Once a month the user of a benchtop chiller must reach its condenser fins to vacuum them, without tools, so the cabinet needs a front cover that pulls off by hand and lets in 240 m³/h of room air. It faces a steel frame 443.5 mm forward of the cabinet's rear face, which has a 188 x 200 mm opening centred 145 mm above the bench and four rubber grommets of 5 mm bore at ±125 mm from the centreline, 70 and 410 mm up. The side walls' outer faces are 142 mm from the centreline and end 431 mm forward, the deck's skirt ends 485 mm up, and yearly need is 2,500.

Air and tool-free removal decide this cover. I mould it in ABS with a 3 mm wall, since only room air passes it and one shot forms louvres, bosses and a shallow badge recess.

Ten slots of 229 x 15 mm, from 40 to 271 mm up, span the condenser's height. They open about 0.034 m², so 240 m³/h enters at 2 m/s. The bars between them are only 9 mm high, so each has a slat behind it, reaching 17 mm back from the face, and a centre rib ties them together. The rib stands 5 mm behind the face.

Four bosses with 3.2 mm holes take ball studs that snap into the grommets. The bosses stop 2 mm short of the frame.

The front is bowed by 24 mm, which stiffens the wide, thin wall. The sides run back to 421 mm and cover the side walls' edges by 10 mm; they lean by about 1° to leave the mould.

The part in CadQuery (millimetres):

```python
"""Front panel."""

import cadquery as cq

DEPTH = 445
DECK_Z = 500
FOOT_H = 15
SIDE_END = 431
FRAME_X = DEPTH - 1.5
PANEL_X, PANEL_EDGE, PANEL_NOSE, PANEL_W, PANEL_TOP, PANEL_WALL = 421, 452, 476, 291, 482, 3
LOUVRE, LOUVRE_Z, LOUVRE_PITCH, LOUVRES, LOUVRE_DEPTH, SLAT = (229, 15), 40, 24, 10, 17, 1.5
SILLS = [LOUVRE_Z + k * LOUVRE_PITCH for k in range(LOUVRES)]
BADGE, BADGE_AT = (52, 20), (-99, 450)
BALL_STUDS = [(y, z) for y in (-125, 125) for z in (70, 410)]


def across(x, y=0, z=0):
    return cq.Workplane("YZ", origin=(x, y, z))


def panel_body(inset=0):
    half, edge, rear = PANEL_W / 2 - inset, PANEL_EDGE - inset, PANEL_X - inset
    top, bottom = PANEL_TOP - inset, FOOT_H + inset
    profile = (
        cq.Workplane("XZ")
        .polyline([(rear, bottom - 0.3), (SIDE_END, bottom), (PANEL_NOSE + 4, bottom + 19),
                   (PANEL_NOSE + 4, top - 10), (DEPTH, top - 0.5), (rear, top)])
        .close()
        .extrude(PANEL_W, both=True)
    )
    return (
        cq.Workplane("XY")
        .moveTo(edge, half - 0.6)
        .lineTo(rear, half)
        .lineTo(rear, -half)
        .lineTo(edge, 0.6 - half)
        .threePointArc((PANEL_NOSE - inset, 0), (edge, half - 0.6))
        .close()
        .extrude(DECK_Z)
        .edges("|Z")
        .edges(">X")
        .fillet(4 - inset)
        .intersect(profile)
    )


body, room, rear = panel_body(), panel_body(PANEL_WALL), FRAME_X + 2

slots = (
    across(PANEL_NOSE + 1)
    .pushPoints([(0, z + LOUVRE[1] / 2) for z in SILLS])
    .rect(*LOUVRE)
    .extrude(-30, taper=0.8)
    .cut(body.translate((-5, 0, 0)))  # the centre rib stands back from the face
)
badge = (
    across(PANEL_NOSE, *BADGE_AT)
    .placeSketch(cq.Sketch().rect(*BADGE).vertices().fillet(3))
    .extrude(-30, taper=1)
    .cut(body.translate((-0.8, 0, 0)))
)

cell = ((LOUVRE[0] - SLAT) / 2, LOUVRE_PITCH - SLAT)
cells = (
    across(rear - 5)
    .pushPoints([(s * (cell[0] + SLAT) / 2, z + cell[1] / 2) for s in (-1, 1) for z in SILLS])
    .rect(*cell)
    .extrude(40, taper=0.8)
)
slats = (
    across(PANEL_NOSE, 0, (SILLS[0] + SILLS[-1] + cell[1]) / 2)
    .rect(LOUVRE[0] + 2 * SLAT + 1, LOUVRES * LOUVRE_PITCH + SLAT + 1)
    .extrude(-35, taper=0.8)
    .cut(cells)
    .intersect(body)
    .cut(body.translate((-LOUVRE_DEPTH, 0, 0)))
)
bosses = (
    across(rear + 12)
    .pushPoints(BALL_STUDS)
    .circle(8.5 / 2)
    .extrude(-12, taper=1)
    .intersect(body.translate((-1, 0, 0)))
)

inner = PANEL_W / 2 - PANEL_WALL  # top and bottom walls stop short of the frame
frame_room = (
    cq.Workplane("XY")
    .polyline([(PANEL_X - 1, -inner - 0.3), (rear, 0.2 - inner),
               (rear, inner - 0.2), (PANEL_X - 1, inner + 0.3)])
    .close()
    .extrude(DECK_Z, both=True)
)
stud_holes = across(rear).pushPoints(BALL_STUDS).circle(3.2 / 2).extrude(9.5)

result = (
    body.cut(room)
    .union(slats)
    .union(bosses)
    .cut(slots)
    .cut(badge)
    .cut(frame_room)
    .cut(stud_holes)
)
```
